A steel shaft of 40 mm swings 35 degrees in two bronze saddles and must not wander along its axis. The saddles' flanges, 54 mm across, face each other 96 mm apart, and something on the shaft has to run against each with about 0.2 mm of play. There is only light, occasional thrust from the linkage. The shaft is weldable S355 and is plated after its levers are on; the next lever is 20 mm inward of one flange. 4,000 pieces a year.

With light thrust and a shaft that is welded anyway, a plain ring does the job: structural steel S355, laser-cut from 6 mm plate and welded on in the same jig as the levers. A clamped collar would need a screw and could slip.

The bore is 40.3 mm, so the ring slides along the 40 mm shaft to its place. Outside it is 52 mm, 1 mm inside the flange's edge all round, so it bears on bronze only. At 6 mm thick it leaves 14 mm to the next lever, enough for a weld on the side away from the saddle. Zinc goes on with the shaft.

The model, in FreeCAD:

```python
"""Shaft collar. Two of them locate the main shaft between the module's saddles."""

import FreeCAD as App
import Part
from FreeCAD import Vector

MAIN_D = 40
ARM_HUB_R = 26
ARM_T = 6

collar = Part.makeCylinder(ARM_HUB_R, ARM_T)
bore = Part.makeCylinder((MAIN_D + 0.3) / 2, ARM_T + 2, Vector(0, 0, -1))

result = collar.cut(bore)
Part.show(result)
```
